Joins a robot's forearm to its elbow and its drive link, and holds the wrist's two motors and first gears. From the elbow axis, in mm:

- Elbow: 60 mm pin across, spacers bearing at ±130, fork cheeks at ±135.
- Link pivot: 327 behind, 46 above. Link eye 66 wide on the middle plane; 50 mm pin, its flange seated 100 to the right with ten M8 on a 92 circle.
- Forearm: axis 200 above; root face 55 behind the elbow; spigot 216, 10 long; twelve M10 and a 10 mm dowel on a 250 circle.
- Motors: faces 165 behind, axes 69 to either side of the forearm's axis and 20 below it; spigot 110, four M8 on 145. Their pinions mesh with 92 mm gears on the forearm's axis, in grease.
- Stop: at one end of the elbow's swing, a 60 mm buffer on the lower arm strikes the housing from below, on the middle plane, 133 behind and 66 above.
- Cable shield: 5 mm plate seated 137 to the right, with three M6, 116 behind and 118, 178 and 228 above.
- Load: 51 kN at the link pivot, 10,150 N m about the elbow.
- Low mass matters. 600 a year.

The elbow, the link pivot, the forearm and both motors must hold their places to one another, and the gears need a closed grease room. One casting does this. A356 keeps it light at the end of the lower arm; it is sand cast round cores, heat treated and milled.

The gear room lies on the forearm's axis, with a 20 mm wall behind it for the motors. The root's bore is held to ±0.025 mm in diameter, because it centres both gears. Their distance from the motors' pinions, 72 mm, depends as much on where the motors' bores lie, so each motor's bore is held to within 0.03 mm of its place from the root's bore. At a general tolerance of ±0.3 mm, a pinion could sit 0.3 mm too close. That would take 0.22 mm of backlash, and the gears have 0.12 mm; 0.03 mm takes only 0.02 mm. The three bores are therefore milled in one clamping, with the housing turned half round between the root and the motors.

Two lugs, 74 mm apart, take the link's eye with 4 mm free on each side. They carry 51 kN, so they flare into the gear room's flanks, and a 28 mm web closes the window in each. Tension is estimated at 80 MPa, still to be tested.

The elbow's bosses end at ±130, 5 mm inside the fork. The forearm's M10 threads are 26 mm deep, since aluminium needs more length than steel.

The part in CadQuery (millimetres):

```python
"""Elbow housing."""

import math
import cadquery as cq

UP = cq.Plane.named("XY")
LEFT = cq.Plane((0, 0, 0), (1, 0, 0), (0, 1, 0))
RIGHT = cq.Plane.named("XZ")
AHEAD = cq.Plane.named("YZ")
CENTRE = ((0, 0),)


def polar(r, angle):
    return (r * math.cos(math.radians(angle)), r * math.sin(math.radians(angle)))


def circle(d, count, start=0):
    return tuple(polar(d / 2, start + 360 * k / count) for k in range(count))


def grid(xs, ys):
    return tuple((x, y) for x in xs for y in ys)


PITCH = {3: 0.5, 4: 0.7, 5: 0.8, 6: 1, 8: 1.25, 10: 1.5, 12: 1.75, 16: 2, 20: 2.5}
TAP_DRILL = {3: 2.5, 4: 3.3, 5: 4.2, 6: 5, 8: 6.8, 10: 8.5, 12: 10.2, 16: 14, 20: 17.5}
DRAFT = 1
STOCK = 3
RIDGE_STOCK = 5
LEAD_IN = 0.5
ROOT_SEAL = (225, 3)
PLUG_SEAT, PLUG_SUNK = 24, 2  # the spot face under a drain plug's sealing ring
MOUNT_D, MOUNT_H = 28, 3  # cast boss round a tapped hole
DRILL_POINT = 118
FLANGE_WASHER = (10.5, 20, 2)  # ISO 7089, where an M10 head bears on cast aluminium
CRANK_LENGTH = 330
FOREARM_OFFSET = 200
CRANK_RISE = 22
FOREARM_DIP = 14
TAIL = polar(CRANK_LENGTH, 180 - CRANK_RISE + FOREARM_DIP)
# Screws are (m, length, points, head, face): the head bears at z = head, the thread starts at z = face
SMALL_MOTOR_SPIGOT, SMALL_MOTOR_SCREWS = 110, (8, 25, circle(145, 4, 45), 14, 0)
MOTOR_SPIGOT = 6
ELBOW_BOSS = 130
LUG_IN, PIN_FACE, LUG_D = 37, 100, 124
LINK_PIN_SCREWS = (8, 25, circle(92, 10), PIN_FACE + 10, PIN_FACE)
SPINE = cq.Plane((0, 0, FOREARM_OFFSET), (0, 1, 0), (1, 0, 0))
GEARBOX_BACK, GEARBOX_WALL, GEARBOX_HALF, ROOT_Z, ROOT_D, ROOT_BORE = -165, 20, 137, -55, 284, 216
GEARBOX = ((-168, 60, 10), (-100, -20, 20), (-20, -20, 10), (-62, 70, 20), (-92, 262, 14), (-168, 262, 14))
TAIL_LUG = ((-120, 135, 5), (-166, 135, 5), (-173, 90, 22), (-240, 88, 80), (-320, 110, 40), (-390, 104, 40), (-390, -12, 52), (-300, -14, 60), (-215, 20, 80), (-100, -28, 40), (0, -40, 5))
TAIL_FLARE = ((-90, -122), (-90, 122), (-172, 122), (-300, 62), (-300, -86), (-172, -122))  # seen from above: the lugs widen into the gearbox's flanks
TAIL_WINDOW, TAIL_WEB, TAIL_ROOF = ((-172, 12, 7), (-172, 64, 8), (-230, 52, 7)), 28, 66  # a web closes each window on its inner side
TAIL_LEFT, TAIL_MOUNTS, GEARBOX_MOUNTS = 70, grid((-330, -290), (88,)), grid((-134, -84), (79,))
SHIELD_T = 5
SHIELD_SCREWS = (6, 16, grid((-116,), (118, 178, 228)), GEARBOX_HALF + SHIELD_T, GEARBOX_HALF)
MODULE, WHEEL_TEETH, PINION_TEETH = 2, 44, 28
WRIST_CENTRES, WRIST_MOTOR_ANGLES = MODULE * (WHEEL_TEETH + PINION_TEETH) / 2, (-16, 196)
WRIST_MOTORS = tuple(polar(WRIST_CENTRES, a) for a in WRIST_MOTOR_ANGLES)
ROOT_SCREWS = (10, 55, tuple(p for a in (-18, 0, 18) for p in circle(250, 4, a)), -25, ROOT_Z)
ROOT_DOWEL, GEARBOX_INLET, GEARBOX_OUTLET = (polar(125, 45),), (-128, -218), (-138, 116)  # high on the left, low on the right


def on(plane, z=0, angle=0, at=(0, 0), flip=False):
    """A place along the z of a plane."""
    c, s = polar(1, angle)
    return cq.Plane(plane.toWorldCoords((*at, z)), plane.xDir * c + plane.yDir * s, plane.zDir * (-1 if flip else 1))


def upright(plane):
    """The plane through the x and z of a plane."""
    return cq.Plane(plane.origin, plane.xDir, plane.yDir * -1)


def rounded(corners, plane=UP):
    """A closed outline from corners (x, y) or (x, y, radius)."""
    corners = list(corners)
    if sum(p[0] * q[1] - q[0] * p[1] for p, q in zip(corners, corners[1:] + corners[:1])) < 0:
        corners.reverse()
    outline = cq.Workplane(plane)
    for i, here in enumerate(corners):
        before, after = corners[i - 1], corners[(i + 1) % len(corners)]
        p, r = cq.Vector(*here[:2]), here[2] if len(here) > 2 else 0
        if not r:
            outline = outline.lineTo(p.x, p.y) if i else outline.moveTo(p.x, p.y)
            continue
        a, b = (cq.Vector(*before[:2]) - p).normalized(), (cq.Vector(*after[:2]) - p).normalized()
        half = a.getAngle(b) / 2
        start, end = p + a * (r / math.tan(half)), p + b * (r / math.tan(half))
        middle = p + (a + b).normalized() * (r / math.sin(half) - r)
        outline = outline.lineTo(start.x, start.y) if i else outline.moveTo(start.x, start.y)
        outline = outline.threePointArc((middle.x, middle.y), (end.x, end.y))
    return outline.close()


def prism(corners, z0, z1, plane=UP):
    return rounded(corners, on(plane, z0)).extrude(z1 - z0)


def spun(corners, plane=UP):
    """Corners (radius, z) revolved about the plane's z."""
    return rounded(corners, upright(plane)).revolve(360, (0, 0, 0), (0, 1, 0))


def oblong(x0, x1, y0, y1, r):
    return ((x0, y0, r), (x1, y0, r), (x1, y1, r), (x0, y1, r))


def drafted(corners, z0, z1, edge=0, plane=RIGHT):
    """A cast block that draws from the parting at z = 0 down to z0 and up to z1, its far edges rounded."""
    cast = None
    for z in (z for z in (z0, z1) if z):
        half = rounded(corners).extrude(abs(z), taper=DRAFT)
        if edge:
            half = half.faces(">Z").edges().fillet(edge)
        if z < 0:
            half = half.mirror("XY")
        cast = half if cast is None else cast.union(half)
    return cq.Workplane(obj=cast.val().moved(cq.Location(plane)))


def boss(d, z0, z1, plane=RIGHT, at=(0, 0)):
    """A round cast boss, d across at the parting."""
    r = lambda z: d / 2 - abs(z) * math.tan(math.radians(DRAFT))
    waist = [(r(0), 0)] if z0 < 0 < z1 else []
    return spun([(0, z0), (r(z0), z0), *waist, (r(z1), z1), (0, z1)], on(plane, at=at))


def lying(corners, plane=UP):
    """A round cast shape whose axis lies in the parting: its ends draw from a ridge."""
    (r0, z0), (r1, z1), r = corners[0], corners[-1], max(c[0] for c in corners) + 1
    fall = r * math.tan(math.radians(DRAFT))
    roof = prism(((-r, z0 + fall), (0, z0), (r, z0 + fall), (r, z1 - fall), (0, z1), (-r, z1 - fall)), -r, r, upright(plane))
    return spun(((0, z0 - 1), (r0, z0 - 1), *corners[1:-1], (r1, z1 + 1), (0, z1 + 1)), plane).intersect(roof)


def seat(plane, d, z0, z1, points=CENTRE, fit=False):
    r, depth = d / 2, abs(z1 - z0)
    mouth = [(r + LEAD_IN, 0), (r, LEAD_IN)] if fit else [(r, 0)]
    section = [(0, 0), *mouth, (r, depth), (0, depth)]
    return [spun(section, on(plane, z0, at=p, flip=z1 < z0)).val() for p in points]


def drilling(plane, points, d, z0, z1, tap=0, thread=0):
    r, depth = d / 2, abs(z1 - z0)
    mouth = [(tap / 2, 0), (tap / 2, thread), (r, thread)] if tap else [(r, 0)]
    section = [(0, 0), *mouth, (r, depth), (0, depth + r / math.tan(math.radians(DRILL_POINT / 2)))]
    return [spun(section, on(plane, z0, at=p, flip=z1 < z0)).val() for p in points]


def on_washers(screws, washer=FLANGE_WASHER):
    m, length, points, head, face = screws
    return (m, length, points, head + math.copysign(washer[2], head - face), face)


def tapped(screws, plane=UP):
    m, length, points, head, face = screws
    thread = math.ceil(length - abs(head - face) + 1.5 * PITCH[m])
    depth = math.ceil(thread + 2 * PITCH[m])
    return drilling(plane, points, TAP_DRILL[m], face, face - math.copysign(depth, head - face), m, thread)


def port(plane, points, z0, z1):
    """Grease way with an M10 mouth."""
    return drilling(plane, points, TAP_DRILL[10], z0, z1, 10, 12)


def mounts(points, face, m=8, thread=12):
    """Tapped holes for clips and the user's equipment in a flank; face is positive on the right."""
    return drilling(RIGHT, points, TAP_DRILL[m], face, face - math.copysign(thread + 4, face), m, thread)


def face_groove(plane, seal, z, way):
    """Squeezes its O-ring by a quarter; way is the sign of z into the metal."""
    mean, width = sum(seal), seal[1] * 4 / 3
    inner, outer, floor = (mean - width) / 2, (mean + width) / 2, z + way * 0.75 * seal[1]
    return [spun(((inner, z), (outer, z), (outer, floor), (inner, floor)), plane).val()]


def facing(plane, at, w, h, z0, z1, corner=12):
    x, y = at
    return [prism(oblong(x - w / 2, x + w / 2, y - h / 2, y + h / 2, corner), z0, z1, plane).val()]


def elbow_housing_body():
    body = (
        drafted(GEARBOX, -ELBOW_BOSS + 4, ELBOW_BOSS - 4, 6)
        .union(drafted(oblong(GEARBOX_BACK - 5, -96, 98, 256, 12), -GEARBOX_HALF, GEARBOX_HALF, 5))
        .union(lying(((116, GEARBOX_BACK - 4), (120, ROOT_Z - 36, 6), (ROOT_D / 2, ROOT_Z - 30, 4), (ROOT_D / 2, ROOT_Z + RIDGE_STOCK)), SPINE))
        .union(boss(112, -ELBOW_BOSS - STOCK, ELBOW_BOSS + STOCK))
        .union(drafted(TAIL_LUG, -TAIL_LEFT, PIN_FACE - 4))
        .union(drafted(TAIL_LUG, -ELBOW_BOSS, ELBOW_BOSS).intersect(prism(TAIL_FLARE, -FOREARM_OFFSET, FOREARM_OFFSET)))
        .union(boss(LUG_D - 10, 0, PIN_FACE + STOCK, at=TAIL))
    )
    for at in GEARBOX_MOUNTS:
        body = body.union(boss(MOUNT_D, -ELBOW_BOSS - MOUNT_H, 0, at=at))
    body = body.union(drafted(oblong(-341, -279, 78, 98, 9), -TAIL_LEFT - MOUNT_H, 0))
    window = drafted(TAIL_WINDOW, 0, ELBOW_BOSS - LUG_IN - TAIL_WEB, 4, on(RIGHT, -ELBOW_BOSS))
    return body.cut(window).cut(window.mirror("XZ"))


def elbow_housing_cores():
    r, wall = ROOT_BORE / 2 - STOCK, GEARBOX_BACK + GEARBOX_WALL
    gear_room = spun(((0, wall - 6), (15, wall - 6, 3), (22, wall, 3), (r, wall + 2, 3), (r, ROOT_Z + 70), (0, ROOT_Z + 90)), SPINE)
    side = ((33, 60), (26, 76), (25, ELBOW_BOSS + 35), (0, ELBOW_BOSS + 35))
    pin_way = spun(tuple((r, -z) for r, z in side[::-1]) + side, RIGHT)
    gap = drafted(((-76, -70, 10), (-92, TAIL_ROOF, 10), (-174, TAIL_ROOF, 10), (-174, 150, 10), (-440, 150, 10), (-440, -70, 10)), -LUG_IN, LUG_IN, 5)
    gap = gap.union(drafted(((-150, 58, 12), (-92, -4, 12), (-46, -4, 12), (-74, 58, 12)), -108, 108, 6))  # hollow under the gears
    for way in (1, -1):  # it rises into the corners beside the gears
        corner = prism(((way * 52, 36, 8), (way * 104, 36, 8), (way * 104, 116, 8), (way * 52, 76, 8)), -122, -82, AHEAD)
        gap = gap.union(corner.edges("not |X").fillet(6))
    gap = gap.union(boss(44, -TAIL_LEFT - 25, PIN_FACE + 30, at=TAIL))
    return [gear_room, pin_way, gap]


TAIL_PIN = on(RIGHT, at=TAIL)
WRIST_MOTOR_SEATS = [on(SPINE, GEARBOX_BACK, 90, at, flip=True) for at in WRIST_MOTORS]  # each bore within 0.03 of its place from the root's bore

seats = [
    *seat(RIGHT, 116, ELBOW_BOSS + STOCK + 1, ELBOW_BOSS), *seat(RIGHT, 60, ELBOW_BOSS, 64, fit=True),
    *seat(LEFT, 116, ELBOW_BOSS + STOCK + 1, ELBOW_BOSS), *seat(LEFT, 60, ELBOW_BOSS, 64, fit=True),
    *seat(TAIL_PIN, LUG_D - 4, PIN_FACE + STOCK + 1, PIN_FACE), *seat(TAIL_PIN, 50, PIN_FACE, LUG_IN - 1, fit=True),
    *seat(TAIL_PIN, 50, -TAIL_LEFT, -LUG_IN + 1, fit=True),
    *seat(SPINE, ROOT_D + 2, ROOT_Z + 6, ROOT_Z), *seat(SPINE, ROOT_BORE, ROOT_Z, ROOT_Z - 12, fit=True),
    *face_groove(SPINE, ROOT_SEAL, ROOT_Z, -1),
    *facing(SPINE, (0, 20), 310, 212, GEARBOX_BACK - 6, GEARBOX_BACK),
    *seat(RIGHT, PLUG_SEAT, GEARBOX_HALF + 1, GEARBOX_HALF - PLUG_SUNK, (GEARBOX_OUTLET,)),
]
holes = [
    *tapped(LINK_PIN_SCREWS, TAIL_PIN),
    *tapped(on_washers(ROOT_SCREWS), SPINE), *drilling(SPINE, ROOT_DOWEL, 10, ROOT_Z, ROOT_Z - 12),
    *port(LEFT, (GEARBOX_INLET,), GEARBOX_HALF, 95), *port(RIGHT, (GEARBOX_OUTLET,), GEARBOX_HALF - PLUG_SUNK, 50),
    *tapped(SHIELD_SCREWS, RIGHT), *mounts(GEARBOX_MOUNTS, -ELBOW_BOSS - MOUNT_H), *mounts(TAIL_MOUNTS, -TAIL_LEFT - MOUNT_H),
]
for plane in WRIST_MOTOR_SEATS:
    seats += seat(plane, SMALL_MOTOR_SPIGOT, 0, -MOTOR_SPIGOT - 1, fit=True)
    seats += seat(plane, 64, -MOTOR_SPIGOT - 1, -GEARBOX_WALL - 3)
    holes += tapped(SMALL_MOTOR_SCREWS, plane)

piece = elbow_housing_body()
for core in elbow_housing_cores():
    piece = piece.cut(core)
for tools in (seats, holes):
    piece = piece.cut(cq.Workplane().newObject(tools))

result = piece
```
